A spindle's bearings are slid into their housing from below and have to be held there. This part clamps the lower bearing's outer ring and keeps chips away from it.

Measured upward from the housing's underside: the housing has an M24 x 1 thread from 0 to 6.5 mm, then a 23 mm bore up to 8, where the bearing's face lies. The outer ring is 22 mm in diameter and may be touched only outside 19 mm. The shaft inside turns at 24,000 rpm; it is 16 mm thick up to 6.5 and 13.5 mm above. A spanner works on the shaft from -1 downward, so nothing may hang lower.

A snatching cutter can pull the bearing down with 400 N. Dust and aluminium chips fly around the opening. The part must come out again for a bearing change. 1,000 a year.

A threaded ring does both jobs: it clamps from below, and its bore is the shield. I turn it from 303 stainless, which cuts freely and doesn't rust. Nose, thread and bore are made in one chucking, so that the clamping face is square to the thread and the bore runs true to it.

The M24 x 1 thread is 5 mm long. Above it a 21.8 mm nose passes through the 23 mm bore to the bearing at height 8. Its last millimetre is opened to 19 mm, so only the outer ring is touched. The 400 N pull is small for this thread: over half its cylinder, about 180 mm², it is 2 MPa.

The bore is 16.4 mm, which leaves 0.2 mm round the shaft: no rubbing at speed and little room for chips. The underside ends flush with the housing. Two 2 mm holes, 3 mm deep and 19.8 apart, take a pin spanner.

The model, in CadQuery:

```python
"""Bearing retainer."""

import cadquery as cq

BOTH = (-1, 1)
DRILL_POINT = 0.3  # length of a 118 degree point, in diameters

BEARING_Z = (8, 72)
RETAINER_THREAD = 24
RETAINER_THREAD_L = 5
RETAINER_NOSE, RETAINER_BORE, RETAINER_RELIEF = 21.8, 16.4, 19  # the narrow gap to the shaft keeps chips out
RETAINER_PINS = [(s * 9.9, 0, 0) for s in BOTH]  # for a pin spanner
PIN_D, PIN_DEPTH = 2, 3


def turned(profile):
    """Revolves corners (radius, z) about Z."""
    return cq.Workplane("XZ").polyline(profile).close().revolve(360, (0, 0, 0), (0, 1, 0))


r, top = RETAINER_THREAD / 2, BEARING_Z[0]
part = turned([
    (RETAINER_BORE / 2, 0),
    (r, 0),
    (r, RETAINER_THREAD_L - 0.7),
    (r - 0.7, RETAINER_THREAD_L),
    (RETAINER_NOSE / 2, RETAINER_THREAD_L),
    (RETAINER_NOSE / 2, top),
    (RETAINER_RELIEF / 2, top),
    (RETAINER_RELIEF / 2, top - 1),
    (RETAINER_BORE / 2, top - 1),
])

pin_hole = turned([(0, 0), (PIN_D / 2, 0), (PIN_D / 2, PIN_DEPTH), (0, PIN_DEPTH + DRILL_POINT * PIN_D)])
for p in RETAINER_PINS:
    part = part.cut(pin_hole.translate(p))

result = part
```
